A hand lever engages a mower's cutter, and this bracket carries and latches it. All positions are from the lever's pivot. The lever is a 12 mm rod on an M10 pivot bolt across the machine. Engaged, it leans 6° rearward; to release, it is drawn 1.5° further back, off its catch, then moves 9° to the left and then 31.5° forward. A cable pulls it forward with 420 N at 62 mm up, and must not shake it free. The cable's M6 adjuster sits 59 mm ahead and 48 mm up; an M12 sensor that sees the released lever sits 20 mm ahead and 45 mm up. Support comes from a 40 mm tube hoop, with its front face 47 mm behind and its top 76 mm up (from 27 mm left of the pivot it curves down to the right, and is 57 mm up at 40 mm to the right), and from a 30 mm square post, centred 32 mm behind and 11 mm to the right, with its top at 72 mm. Used outdoors with gloves; 400 a year.

One folded sheet can hold pivot, latch, adjuster and sensor in their right places, so nothing needs aligning later. I choose 4 mm S235, cut by laser, folded, and welded to hoop and post.

The top plate has the lever's slot, with a notch at its rear. The lever presses on the notch with about 420 × 62 / 74 = 350 N. The notch's edge slopes by 22°, so the cable's own pull draws the rod deeper in, and vibration can't walk it out. The slot's front end stops the released lever.

The left edge folds down into a wall with the pivot hole and a 12.4 mm sensor hole. A 30 mm high tab turns in from this wall for the adjuster and is tapped M6. The cable bends it hard: 420 N at 34 mm on a 30 × 4 mm section gives about 180 MPa, against a yield of 235. A short lip stiffens the right edge.

The part in FreeCAD (millimetres):

```python
"""Gate. The lever's slot has a notch at its rear end, whose sloping edge keeps the clutch engaged. Its origin is the lever's pivot."""

import math
import FreeCAD as App
import Part
from FreeCAD import Vector

TUBE = 40
LEVER_PIVOT = (359, 340)
HOOP_Y = 426
HOOP_TOP = 416
LEVER_X = -214
LEVER_LEAN = 6
LEVER_D = 12
LEVER_TILT = 9
LEVER_THROW = 30
NOTCH_SLOPE = 22
BALL_BORE = 10
GATE_T, GATE_X, GATE_FRONT, GATE_ADJUSTER = 4, (-254, -178), 300, (-216, 388)  # the cable draws the lever into its notch
SENSOR = (339, 385)
SENSOR_D = 12


def sin(angle):
    return math.sin(math.radians(angle))


def cos(angle):
    return math.cos(math.radians(angle))


def tan(angle):
    return math.tan(math.radians(angle))


def about(point, origin):
    return point[0] - origin[0], point[1] - origin[1]


def rounded(points, radius=0):
    """A polygon with round corners; a third number in a point is that corner's own radius."""
    corners, ends = [Vector(p[0], p[1], 0) for p in points], []
    for k, p in enumerate(corners):
        r = points[k][2] if len(points[k]) > 2 else radius
        a, b = (corners[k - 1] - p).normalize(), (corners[(k + 1) % len(corners)] - p).normalize()
        half = a.getAngle(b) / 2
        ends.append((p + a * (r / math.tan(half)), p + (a + b).normalize() * (r / math.sin(half) - r), p + b * (r / math.tan(half))) if r else (p,))
    edges = []
    for k, e in enumerate(ends):
        if (ends[k - 1][-1] - e[0]).Length > 1e-6:
            edges.append(Part.makeLine(ends[k - 1][-1], e[0]))
        if len(e) == 3:
            edges.append(Part.Arc(*e).toShape())
    return Part.Face(Part.Wire(edges))


def folded(line, t, r):
    """The section of folded sheet: its thickness lies to the right of the line, r is the inside radius."""
    points = [Vector(x, y, 0) for x, y in line]
    ways = [(b - a).normalize() for a, b in zip(points, points[1:])]
    near, far = [], []
    for k, p in enumerate(points):
        a, b = ways[max(k - 1, 0)], ways[min(k, len(ways) - 1)]
        q, turn = p + Vector(a.y + b.y, -a.x - b.x, 0) * (t / (1 + a.dot(b))), a.cross(b).z
        radii = (0, 0) if abs(turn) < 1e-9 else (r, r + t) if turn > 0 else (r + t, r)
        near.append((p.x, p.y, radii[0]))
        far.append((q.x, q.y, radii[1]))
    return rounded(near + far[::-1])


right, left = (x - LEVER_X for x in GATE_X)
front, rear, top = GATE_FRONT - LEVER_PIVOT[0], HOOP_Y - TUBE / 2 - LEVER_PIVOT[0], HOOP_TOP - LEVER_PIVOT[1]
adjuster_x, adjuster_z = about(GATE_ADJUSTER, (LEVER_X, LEVER_PIVOT[1]))

section = folded([(right, top - 22), (right, top), (left, top), (left, -15)], GATE_T, GATE_T)
section.Placement = App.Placement(Vector(0, rear, 0), App.Rotation(Vector(1, 0, 0), 90))
gate = section.extrude(Vector(0, -(rear - front - 3 * GATE_T), 0))

section = folded([(left, front + 4 * GATE_T), (left, front), (adjuster_x - 8, front)], GATE_T, GATE_T)
section.translate(Vector(0, 0, adjuster_z - 15))
gate = gate.fuse(section.extrude(Vector(0, 0, 30))).removeSplitter()

cuts = []
for outline in (
    [(rear, 35), (16, -15), (rear, -15)],
    [(front, 30), (front, -15), (-16, -15), (front + 3 * GATE_T, 25)],
):
    wire = Part.makePolygon([Vector(left, y, z) for y, z in outline + outline[:1]])
    cuts.append(Part.Face(wire).extrude(Vector(-GATE_T, 0, 0)))
cuts.append(Part.makeCylinder(BALL_BORE / 2 + 0.15, GATE_T, Vector(left - GATE_T, 0, 0), Vector(1, 0, 0)))
cuts.append(Part.makeCylinder(SENSOR_D / 2 + 0.2, GATE_T, Vector(left - GATE_T, *about(SENSOR, LEVER_PIVOT)), Vector(1, 0, 0)))
cuts.append(Part.makeCylinder(6 / 2, GATE_T, Vector(adjuster_x, front, adjuster_z), Vector(0, 1, 0)))  # M6

r, ahead, under = LEVER_D / 2, LEVER_THROW - LEVER_LEAN, top - GATE_T
catch, stop = under * tan(LEVER_LEAN) - r / cos(LEVER_LEAN) / cos(NOTCH_SLOPE), -top * tan(ahead) / cos(LEVER_TILT) - r / cos(ahead) - 0.1
notch, near, far, back = -r - 0.3, under * tan(LEVER_TILT) - r - 0.7, top * tan(LEVER_TILT) + r + 0.7, catch + LEVER_D + 4
slot = rounded([(far, stop), (far, back), (notch, back), (notch, catch + notch * tan(NOTCH_SLOPE)), (near, catch + near * tan(NOTCH_SLOPE), 0.5), (near, stop)], 2)
slot.translate(Vector(0, 0, top - GATE_T))
cuts.append(slot.extrude(Vector(0, 0, GATE_T)))

for c in cuts:
    gate = gate.cut(c)

result = gate
Part.show(result)
```
